- Two of these carry a loose charcoal pan along its long lower edges, and tie together the two end plates of its cradle.
- The end plates' inner faces are 556 mm apart; the part is welded between them.
- Pan: 535 mm long, flat underneath, 245 mm wide at the floor. Its long walls lean outward 25 mm in 40 mm of height.
- The pan's air slots end 25.5 mm in from its lower edge and must stay open.
- Pan and fuel weigh 34 N, half on each side.
- The user lifts the pan out to clean it; it must not slide about in use.
- The end plates' lower pivot pins point inward at the pan's ends, 12 mm above its underside; their tips are 544 mm apart.
- The pan may reach 600 °C.
- 40,000 a year.

Both the support and the guide can come from one bend. A flat flange goes 16 mm under the pan, which stays 9.5 mm short of the air slots. The other leg leans outward at the pan's own wall angle and stands 16.6 mm high overall. It clears the pan wall by about 0.9 mm, so the pan drops in easily, centres itself from front to rear and can grow with heat. Endways the tips of the pivot pins stop it, with 4.5 mm of play at each end.

The upturned leg also gives the strength. Half the load over 556 mm makes a moment of 17 × 556 / 8 = 1,180 N·mm. On the bent section that is about 13 MPa, a sensible level for hot steel. A flat strip 16 mm wide and 1.2 mm thick would see about 300 MPa and sag.

It is 1.2 mm DC01, blanked and bent once, cut to 556 mm to meet the end plates, and painted black after welding.

The model, in CadQuery:

```python
"""Pan rail. Ties the hangers, the cradle's end plates, together; a lower edge of the pan lies loose in it. Origin under that edge."""

import math

import cadquery as cq

PAN_H = 40
PAN_FLARE = 25
HANGER_Y = 278
PAN_RAIL_T, PAN_RAIL_W = 1.2, 16

t, w = PAN_RAIL_T, PAN_RAIL_W
bend = math.atan2(PAN_H, PAN_FLARE)
outer_x = t + 0.5
inner_x = outer_x - t * math.tan(bend / 2)
tip_x, tip_z = outer_x + w * PAN_FLARE / PAN_H, w - t

# Section of a bent sheet, with an inside radius of t
rail = (
    cq.Workplane("XZ")
    .polyline([
        (-w, -t),
        (outer_x, -t),
        (tip_x, tip_z),
        (tip_x - t * math.sin(bend), tip_z + t * math.cos(bend)),
        (inner_x, 0),
        (-w, 0),
    ])
    .close()
    .extrude(HANGER_Y, both=True)
    .edges(cq.selectors.NearestToPointSelector((outer_x, 0, -t)))
    .fillet(2 * t)
    .edges(cq.selectors.NearestToPointSelector((inner_x, 0, 0)))
    .fillet(t)
)

result = rail
```
